Behind the sloping nose of a delivery robot sits an infrared depth camera. It needs a window that it can see through and guests can't.

The seat, measured from the nose's outer surface at the window's centre:

- The surface leans back 21.8 degrees and is bowed to a radius of 1,615 mm, about an axis that lies along the slope.
- Recess 94 × 22 mm with fully round ends; a ledge 1.7 mm deep, square to the surface; through opening 89 × 17 mm with round ends. Widths and heights are as seen from straight ahead, and the walls run level. Around it, a bevel leads in from the surface.
- The camera's upright front stands 11.8 mm behind the surface, measured level.

Shoes, chair legs and cleaning cloths touch the nose. Water must not get in. The pane must not stand proud. 2,000 a year.

Over the recess's 94 mm the nose bows by 47² / (2 × 1,615) = 0.7 mm. A flat pane would rock on the ledge by that much, so the window is moulded to the curve.

Infrared-clear polycarbonate looks black to a guest, passes the camera's light and stands a kick better than acrylic.

The front lies 0.7 mm below the nose's surface, where a chair leg slides over it. A rim 1 mm thick rests on the ledge and gives a 2.5 mm band for adhesive all round, which also keeps water out. Inside the rim the pane is 2 mm thick, and its step drops into the through opening and centres it. There is 0.1 mm of play on every side.

The mould parts along the back of the rim, so no seam crosses the camera's view.

The part in CadQuery (millimetres):

```python
"""Nose window. Infrared-clear, sloped and bowed like the nose; its rim lies in the nose's recess."""

import math
import cadquery as cq

NOSE_BOW = 1500
CREASE_Z, CREASE = 180, (-259, 263, 224, 115, 108)
SLOT_Z, SLOT = 215, (-245, 247, 213, 108, 100)
NOSE_WINDOW = (94, 22)
REBATE_W = 2.5

NOSE_SLOPE = (SLOT[0] - CREASE[0]) / (SLOT_Z - CREASE_Z)
NOSE_SUNK = 0.7
NOSE_LEDGE = 1.7


def behind_nose(depth):
    """All that lies so deep behind the nose's bowed slope; z points ahead."""
    radius = NOSE_BOW * math.hypot(1, NOSE_SLOPE)
    return (
        cq.Workplane("XZ", origin=(0, -100, -radius))
        .circle(radius - depth)
        .extrude(-200)
        .rotate((0, 0, 0), (1, 0, 0), -math.degrees(math.atan(NOSE_SLOPE)))
    )


def nose_prism(inset):
    width, height = (size - 2 * inset for size in NOSE_WINDOW)
    return cq.Workplane("XY").workplane(offset=-25).slot2D(width, height).extrude(90)


result = (
    nose_prism(0.1)
    .cut(behind_nose(NOSE_LEDGE))
    .union(nose_prism(REBATE_W + 0.1))
    .intersect(behind_nose(NOSE_SUNK))
    .cut(behind_nose(NOSE_SUNK + 2))
)
```
